A laser sensor hangs from a bracket on a robot's wrist. This piece joins them. Origin: midway between the bracket's two threads, on its downward face; x runs away from the sensor, y across, z up.

- Bracket: face 20 mm along x and 56 mm along y, with M6 threads at y = ±15, screwed from below.
- Sensor: 2.6 kg; its flat back stands at x = −50 and reaches from z = 21 to −112. Four M6 threads at y = ±16, z = −55 and −88.
- The sensor's centre is 53 mm in front of its back. Worst force there: 130 N in any direction.
- Screws must be reachable with the sensor in place on the mount.
- Dust and spatter; a stiff joint matters more than mass.

500 robots a year, one each.

The two faces stand at right angles, so the mount is a T lying on its side: a block under the bracket and an upright plate behind the sensor. Milled from one piece of 6061 plate, it has no joint that could shift and spoil the sensor's aim.

The upright plate is 10 mm thick, 56 mm wide and 112 mm high. With 130 N at 58 mm from its middle it bends to 130 × 58 / 933 = 8 MPa, so stiffness sets the thickness. Four 6.6 mm holes pass the sensor's screws from behind.

The block is 40 mm high. Two deep counterbores from below leave 8 mm under the screw heads, so short M6 screws do, and a straight key reaches them past the plate.

The inner corners have 9 mm radii, which a stout cutter can mill through the full width and which spread the load from plate to block. Paint protects it from spatter.

The part in FreeCAD (millimetres):

```python
"""Sensor mount. The origin here is the centre of the robot's flange face; the brief's origin lies at (-58, 0, -140), and the axes point the same way."""

import FreeCAD as App
import Part
from FreeCAD import Vector

CLEARANCE = {3: 3.4, 4: 4.5, 5: 5.5, 6: 6.6, 8: 9, 10: 11, 12: 13.5, 16: 18}
CAP_HEADS = {3: (5.5, 2.5), 4: (7, 3), 5: (8.5, 4), 6: (10, 5), 8: (13, 6), 10: (16, 8), 12: (18, 10), 16: (24, 14)}  # ISO 4762: head, key
BRACKET_HALF = 28
BRACKET_DROP = 140
MOUNT_DROP = 180
MOUNT_SCREWS = [(-58, -15), (-58, 15)]
SENSOR_BACK = -108
SENSOR_SCREWS = [(y, z) for y in (-16, 16) for z in (-195, -228)]
X, Y, Z = Vector(1, 0, 0), Vector(0, 1, 0), Vector(0, 0, 1)


def screw_holes(points, size, mouth, seat, end):
    """Counterbored clearance holes for cap screws."""
    head = CAP_HEADS[size][0] + 1.5
    pockets = [Part.makeCylinder(head / 2, seat - mouth, Vector(x, y, mouth), Z) for x, y in points]
    drills = [Part.makeCylinder(CLEARANCE[size] / 2, end - mouth + 1, Vector(x, y, mouth), Z) for x, y in points]
    return pockets + drills


def rounded(corners, half):
    """A prism along y, half to each side, from a polygon of corners (x, z, radius), listed anticlockwise."""
    points = [Vector(x, -half, z) for x, z, radius in corners]
    solid = Part.Face(Part.makePolygon(points + points[:1])).extrude(Y * (2 * half))
    for x, z, radius in corners:
        if radius:
            edges = [e for e in solid.Edges if e.CenterOfMass.distanceToPoint(Vector(x, 0, z)) < 0.001]
            solid = solid.makeFillet(radius, edges)
    return solid


MOUNT_SIDE = [(SENSOR_BACK, -128, 0), (SENSOR_BACK, -240, 0), (-98, -240, 0), (-98, -MOUNT_DROP, 9), (-48, -MOUNT_DROP, 3), (-48, -BRACKET_DROP, 0), (-98, -BRACKET_DROP, 9), (-98, -128, 0)]
MOUNT_CUTS = screw_holes(MOUNT_SCREWS, 6, -MOUNT_DROP, -BRACKET_DROP - 8, -BRACKET_DROP)
MOUNT_CUTS += [Part.makeCylinder(CLEARANCE[6] / 2, 12, Vector(SENSOR_BACK - 1, y, z), X) for y, z in SENSOR_SCREWS]

part = rounded(MOUNT_SIDE, BRACKET_HALF)
for tool in MOUNT_CUTS:
    part = part.cut(tool)

result = part
Part.show(result)
```
